The front body of a robotic mower is a T-shaped tray that needs a weatherproof lid. Datum: the tray's edge, its centreline and the blade's axis.

- The edge runs from 243 mm ahead to 105 behind. It is 418 mm wide at the lobes (141 to 209 ahead) and 160 at the stem. A 3 mm foam gasket is squeezed to 1.9.
- Eight 4.2 mm screws come from below at (side, ahead): 194, 194; 104, 218; 62, 42; 62, -86, on both sides. The first pair's joint is 4 mm up, the others' 28.
- Inside, a 32 mm lift motor stands 52 ahead on the centreline and reaches 110 mm up. Steering motors reach 41.
- On top, 126 mm up, sit a radio module with a 4 mm lead and a cap with four screws at 28 to each side, 32 ahead and 52 behind. The radio's middle, where its lead leaves, is on the centreline, 1 behind the blade's axis; its two 2.9 mm screws stand 31 ahead of and behind that middle.
- A trim panel lies over the lower parts. Its six 6 mm studs are at (side, ahead): 184, 164; 76, 216; 69, -28, on both sides, and end 42, 37 and 50 mm up. A 2.9 mm screw from below holds each. These screws and the cap's, also from below, carry sealing rings.
- People may lift all 22 kg by that cap.
- Sun, hose, 1,500 a year.

One moulding can give shell, bosses and sealing edge together. ASA stands the sun and lets the radio through. The wall is 2.5 mm, with 1.2 degrees of draft on the sides.

The shape follows what is inside. A low roof covers the steering motors, a narrower hood rises over the middle, and a neck 90 mm wide reaches up to 126 mm. Its roof leaves 13.5 mm above the lift motor. A shell of full height everywhere would only add plastic.

Eight bosses reach down to the tray's posts. Lifting 22 kg by the cap loads mainly the four nearest it, with about 216 / 4 = 54 N each on average. The two over the lobes are more than 40 mm long, so they are cored from both ends; one deep thin core would bend.

The neck's roof has a 14 mm collar for the radio lead's sealing plug, two blind bosses for the radio's screws and four holes for the cap's screws. The mould's sprue can stand there too, because the cap hides its mark. The low roof also has six small recesses for the trim's studs, each with a 3.3 mm hole for its screw. The screws' sealing rings keep water out there and at the cap's holes.

The model, in build123d:

```python
"""Front cover. The tray's edge is at Z = 200, the blade's axis at X = 0, Y = -208; ahead is -Y."""

import functools
import math
from build123d import *

BIG = (3.45, 4.6, 8.4)
SMALL = (2.4, 3.3, 6)
GASKET = 1.9
COVER_DRAFT = 1.2
NOSE_Y, STEM_HALF, STEM_BACK, LOBE_X = -451, 80, -103, 209
FRONT_PLAN = [(80, NOSE_Y, 100), (150, -440, 200), (LOBE_X, -417, 44), (LOBE_X, -349, 40), (STEM_HALF, -332, 72), (STEM_HALF, STEM_BACK, 12)]
FRONT_SPLIT = 200
FRONT_WALL = 2.5
CROWN_Y = -140
CROWN_Z = 261
CROWN_R = 3000
SKIN = 2.4
HOOD_PLAN, HOOD_Z, HOOD_KNEE, HOOD_R = [(60, -435, 48), (60, -122, 14)], 283, -294, 450
NECK_PLAN = [(45, -288, 41), (45, -132, 10)]
NECK_Z = 326
FRONT_POSTS = [(194, -402, 204), (104, -426, 228), (62, -250, 228), (62, -122, 228)]  # x, y, height of the joint; the outermost is low, so a short bit reaches it
TRIM_STUDS, STUD_H = [(184, -372), (76, -424), (69, -180)], 8
TURRET_SCREWS = [(28, -240), (28, -156)]
RADIO_Y = -207
RADIO_EAR = 31
RADIO_COLLAR = 9
KING_BORE = 14


def slope(degrees):
    return math.tan(math.radians(degrees))


def both(half):
    """The left half's corners or places, and their mirror images."""
    return [*half, *[(-p[0], *p[1:]) for p in reversed(half)]]


def set_in(corners, inset, z=0):
    """For each corner (x, y, radius) of a counter-clockwise outline that is set in: its tip and radius, the ways in and out, and the turn."""
    points = [Vector(c[0], c[1], z) for c in corners]
    for k, corner in enumerate(corners):
        a, b = (points[k] - points[k - 1]).normalized(), (points[(k + 1) % len(points)] - points[k]).normalized()
        turn, na, nb = math.atan2(a.cross(b).Z, a.dot(b)), Vector(-a.Y, a.X), Vector(-b.Y, b.X)
        radius = max(corner[2] - math.copysign(1, turn) * inset, 0.5) if len(corner) > 2 and corner[2] else 0
        yield points[k] + (na + nb) * (inset / (1 + na.dot(nb))), radius, a, b, turn


def outline(corners, inset=0, z=0):
    """A face through corners (x, y, radius), set in by inset."""
    runs = []
    for tip, radius, a, b, turn in set_in(corners, inset, z):
        if radius:
            reach = radius * math.tan(abs(turn) / 2)
            runs.append((tip - a * reach, tip + (b - a).normalized() * radius * (1 / math.cos(turn / 2) - 1), tip + b * reach))
        else:
            runs.append((tip,))
    edges = []
    for before, run in zip([runs[-1], *runs], runs):
        edges.append(Edge.make_line(before[-1], run[0]))
        if len(run) == 3:
            edges.append(Edge.make_three_point_arc(*run))
    return Face(Wire(edges))


def tiers(corners, *levels):
    """A body of one outline, ruled through levels (z, inset)."""
    return Solid.make_loft([outline(corners, inset, z).outer_wire() for z, inset in levels], ruled=True)


def drafted(corners, base, tip, inset=0, draft=1.0):
    """A body that narrows from its base toward its tip."""
    return tiers(corners, (base, inset), (tip, inset + abs(tip - base) * slope(draft)))


def pin(x, y, tip, root, d, draft=0.0):
    """A round boss or core, d across at its tip and wider toward its root."""
    plane, length = Plane((x, y, tip), x_dir=(1, 0, 0), z_dir=(0, 0, math.copysign(1, root - tip))), abs(root - tip)
    return Solid.make_cone(d / 2, d / 2 + length * slope(draft), length, plane) if draft else Solid.make_cylinder(d / 2, length, plane)


def cored(x, y, mouth, floor, d):
    """A cored hole, d across at its mouth, with draft."""
    return pin(x, y, floor, mouth, d - abs(floor - mouth) * 2 * slope(0.55), 0.55)


def arch(y, top, radius, y0, y1, bottom):
    """All that lies under an arc about X whose crest is at y and top."""
    points = [Vector(-300, v, top - radius + math.sqrt(radius**2 - (v - y) ** 2)) for v in (y0, (y0 + y1) / 2, y1)]
    feet = [points[2], Vector(-300, y1, bottom), Vector(-300, y0, bottom), points[0]]
    return Solid.extrude(Face(Wire([Edge.make_three_point_arc(*points), *[Edge.make_line(a, b) for a, b in zip(feet, feet[1:])]])), (600, 0, 0))


def edges_off(part, foot, axis=Axis.Z):
    """The rim of a body's crown: the edges of the faces that look along the axis, but for those between two of them."""
    crown = [e for f in part.faces() if f.normal_at().dot(axis.direction) > 0.5 and f.center().dot(axis.direction) > foot for e in f.edges()]
    return [e for e in crown if sum(e.is_same(other) for other in crown) == 1]


def under_crown(depth):
    """All that lies so far under the front body's top."""
    return arch(CROWN_Y, CROWN_Z - depth, CROWN_R - depth, -490, -90, FRONT_SPLIT - 20)


def crown_z(y, depth=0):
    return CROWN_Z - CROWN_R + math.sqrt((CROWN_R - depth) ** 2 - (y - CROWN_Y) ** 2)


def under_hood(depth):
    """Level under the turret, falling in an arc toward the nose."""
    with BuildPart() as room:
        with BuildSketch(Plane.YZ):
            with BuildLine():
                Polyline((HOOD_KNEE, HOOD_Z - depth), (-100, HOOD_Z - depth), (-100, FRONT_SPLIT), (-450, FRONT_SPLIT), low := (-450, HOOD_Z - HOOD_R + math.sqrt((HOOD_R - depth) ** 2 - (450 + HOOD_KNEE) ** 2)))
                TangentArc((HOOD_KNEE, HOOD_Z - depth), low, tangent=(-1, 0))
            make_face()
        extrude(amount=100, both=True)
    return room.part


def hood_sides(inset):
    return drafted(both(HOOD_PLAN), 232, HOOD_Z + 4, inset - 1.5, 6)


def stud_z(y):
    return round(crown_z(y, SKIN) - STUD_H)


@functools.cache
def front_cover_skin(wall):
    foot = FRONT_SPLIT + GASKET - bool(wall)
    with BuildPart() as hood:
        add(hood_sides(wall))
        add(under_hood(wall), mode=Mode.INTERSECT)
        fillet(edges_off(hood.part, 240), 7 - wall)
    with BuildPart() as skin:
        add(drafted(both(FRONT_PLAN), foot, CROWN_Z + 5, wall, COVER_DRAFT))
        add(under_crown(SKIN + 0.1 + wall), mode=Mode.INTERSECT)
        fillet(edges_off(skin.part, foot), 3.2 - wall)
        add([hood.part, drafted(both(NECK_PLAN), HOOD_Z - 8, NECK_Z - wall, wall - 0.2)])
        add([pin(x, y, stud_z(y) - wall, CROWN_Z, SMALL[2] + 1 + 1.7 * wall, 2) for x, y in both(TRIM_STUDS)], mode=Mode.SUBTRACT)
    return skin.part


t, ears = FRONT_WALL, [RADIO_Y - RADIO_EAR, RADIO_Y + RADIO_EAR]
with BuildPart() as cover:
    add(front_cover_skin(0))
    add(front_cover_skin(t), mode=Mode.SUBTRACT)
    add([pin(x, y, z, CROWN_Z, BIG[2], 0.6) & under_crown(SKIN + 1.5) for x, y, z in both(FRONT_POSTS)] + [pin(0, y, NECK_Z - 10, NECK_Z - 1, SMALL[2], 1) for y in ears]
        + [pin(0, RADIO_Y, NECK_Z - RADIO_COLLAR, NECK_Z - 1, KING_BORE + 4.4, 1)])
    add([core for x, y, z in both(FRONT_POSTS[:1]) for core in (cored(x, y, z - 1, z + 15, BIG[0]), pin(x, y, z + 15 + t, CROWN_Z, 4, 0.6))], mode=Mode.SUBTRACT)  # the long bosses are cored from both ends
    add([cored(x, y, z - 1, crown_z(y, SKIN + t), BIG[0]) for x, y, z in both(FRONT_POSTS[1:])] + [pin(x, y, stud_z(y) - 4, stud_z(y) + 1, SMALL[1]) for x, y in both(TRIM_STUDS)]
        + [pin(x, y, NECK_Z - 4, NECK_Z + 1, BIG[1]) for x, y in both(TURRET_SCREWS)] + [pin(0, y, NECK_Z + 1, NECK_Z - 8.5, SMALL[0]) for y in ears]
        + [pin(0, RADIO_Y, NECK_Z + 1, NECK_Z - RADIO_COLLAR - 1, KING_BORE - 0.1, 0.55)], mode=Mode.SUBTRACT)

result = cover.part
```
